Hollow shaft for a robot joint's motor, 1,600 rpm, 1.3 Nm at peak, with up to 99 N of thrust either way. z = 0 is the joint's mounting face, + toward the output.

On it, front to rear:
- gear's wave generator: Ø19 bore with a flat 9.0 from the axis, z = 5.3 to 0.5, to be kept from sliding off;
- lip seal on Ø20, z = 0 to -3;
- ball bearing 20 × 27 × 4, z = -4.5 to -8.5, floating in its housing;
- magnet rotor, Ø23 bore, z = -11 to -29, bonded;
- ball bearing 20 × 27 × 4, z = -34 to -38, which takes the thrust;
- brake hub, Ø19 bore with a flat, z = -38 to -49.5;
- encoder hub, Ø19 bore from z = -49.5, then M19 × 0.75 from z = -53 to -56.5, which clamps the two before it.

Through it runs a slower Ø15 tube, sealed by a soft ring 15 × 18 × 2. Grease at the front must not reach the motor. 20 a year.

The tube inside and the Ø19 bores outside leave little wall, and bearings and a seal run on the surface. That asks for steel: 42CrMo4, turned and threaded, with the flats milled and the journals ground.

- **Bore.** Ø16 gives the tube 0.5 mm all round. At the flats 1 mm of wall remains; there 1.3 Nm makes about 3 MPa.
- **Journals.** Both are 20.01, a light press in the bearings. The front one runs on under the lip seal. Its front edge, at z = 0.5, is square, and could cut the lip if the seal were pushed on bare. A chamfer there would take most of the 0.5 mm shoulder behind the wave generator, so the edge stays square and the seal goes on over a thin tapered sleeve, Ø19.1 inside and Ø20.2 outside, set against that edge, which it then covers even when it sits off centre. The sleeve is a fitting tool, one for all these shafts, and comes off before the wave generator goes on.
- **Rear bearing.** A shoulder at z = -34 takes its inner ring. The journal ends 0.3 inside the bearing, so that the brake hub bears on the ring and not on the shaft. The M19 thread then clamps all of it.
- **Rotor seat.** Ø22.96 leaves room for the bond, and a Ø25 collar sets the rotor's place.
- **Inner seal.** Its groove lies under the rotor seat, where the wall is thick enough to take it.
- **Wave generator.** A flat drives it, and a retaining ring in a groove at z = 5.3 keeps it on.

The model, in CadQuery, doesn't have the M19 thread yet, only a plain end there:

```python
"""Large rotor shaft."""

import cadquery as cq

SLIP = 0.03  # off the shaft of a pilot
BOND = 0.04  # play of a bonded seat
JOURNAL_FIT = 0.01  # interference of a ball bearing's turning ring
CLIP_GROOVE = 1.1
LEAD = 0.4  # lead-in chamfer
BALL_W = 4  # width of the 67 series
WEB = 6
FRONT_Z = -8.5
PLATE_T = 4
PLATE_SPIGOT = 1.5
FLAT = 0.5  # depth of the rotor shaft's flats
TUBE_SEAL_H = 2
TUBE_SEAL_RISE = 3


class Drive:
    """One size of drive. z = 0 is the face that it is mounted by, and the output looks to +z."""

    def __init__(s, spline_h, stack, end_turn, journal, tube_d, brake_l):
        s.spline_h, s.stack, s.journal, s.tube_d = spline_h, stack, journal, tube_d
        # motor side
        s.core_z = -WEB - 1 - end_turn
        s.winding_end = s.core_z - stack - end_turn
        s.can_end = s.winding_end - 1 - PLATE_SPIGOT
        s.plate_z = s.can_end - PLATE_T
        s.plate_front = s.can_end + PLATE_SPIGOT
        s.end_d, s.rotor_seat, s.shaft_bore = journal - 1, journal + 3, tube_d + 1
        s.wave_top, s.clip_bore, s.tube_seal_z = spline_h - 1.7, s.end_d - 0.8, s.core_z - 4
        s.brake_end = s.plate_z - brake_l


LARGE = Drive(spline_h=7, stack=18, end_turn=4, journal=20, tube_d=15, brake_l=18)


def chamfered(*corners):
    """A half section from corners (diameter, z), or (diameter, z, chamfer), as points (radius, z)."""
    points = [cq.Vector(c[0] / 2, c[1]) for c in corners]
    out = []
    for k, (corner, here) in enumerate(zip(corners, points)):
        sides = (points[k - 1], points[(k + 1) % len(points)])
        out += [here + (side - here).normalized() * corner[2] for side in sides] if len(corner) > 2 else [here]
    return [(round(p.x, 4), round(p.y, 4)) for p in out]


def rear_bearing_z(s):
    return s.plate_front - BALL_W


def rear_journal(s):
    """From and to, in z; it ends inside the bearing, so that the brake's hub bears on the inner ring."""
    return rear_bearing_z(s) + 0.3, s.plate_front


def rotor_shaft_section(s):
    """A retaining ring keeps the wave generator on its front end; the encoder hub screws on the rear, and clamps the brake's hub and the rear bearing."""
    end, seat, collar, front = s.end_d - SLIP, s.rotor_seat - BOND, s.rotor_seat + 2, s.spline_h + 0.4
    rear, (journal_end, shoulder), step = s.brake_end + SHAFT_THREAD_Z[0], rear_journal(s), s.journal + 2
    journal, groove_top, seal, seal_top = s.journal + JOURNAL_FIT, s.wave_top + CLIP_GROOVE, s.tube_d + TUBE_SEAL_RISE, s.tube_seal_z + TUBE_SEAL_H
    return chamfered((s.shaft_bore, front), (end, front, 0.3), (end, groove_top), (s.clip_bore, groove_top), (s.clip_bore, s.wave_top), (end, s.wave_top),
                     (end, 0.5), (journal, 0.5), (journal, FRONT_Z), (step, FRONT_Z), (step, s.core_z + 1),  # square at 0.5, to back the wave generator; the lip seal goes on over a fitting sleeve
                     (collar, s.core_z + 1), (collar, s.core_z), (seat, s.core_z), (seat, s.core_z - s.stack - 1), (step, s.core_z - s.stack - 1.5), (step, shoulder),
                     (journal, shoulder), (journal, journal_end), (end, journal_end), (end, rear, LEAD), (s.shaft_bore, rear),
                     (s.shaft_bore, s.tube_seal_z), (seal, s.tube_seal_z), (seal, seal_top), (s.shaft_bore, seal_top))


def shaft_flats(s):
    """From and to, in z: one flat drives the brake disc, the other the wave generator."""
    return (s.brake_end, s.plate_z - 0.5), (0.5, s.spline_h + 1)


def beyond_flat(x, z0, z1):
    return cq.Workplane("XY", origin=(x, 0, z0)).box(2, 10, z1 - z0, centered=(False, True, False))


def make_rotor_shaft(s):
    shaft = cq.Workplane("XZ").polyline(rotor_shaft_section(s)).close().revolve(360, (0, 0, 0), (0, 1, 0))
    for z0, z1 in shaft_flats(s):
        shaft = shaft.cut(beyond_flat(s.end_d / 2 - FLAT, z0, z1))
    return shaft


SHAFT_THREAD_Z = (1.5, 5.5)

result = make_rotor_shaft(LARGE)
```
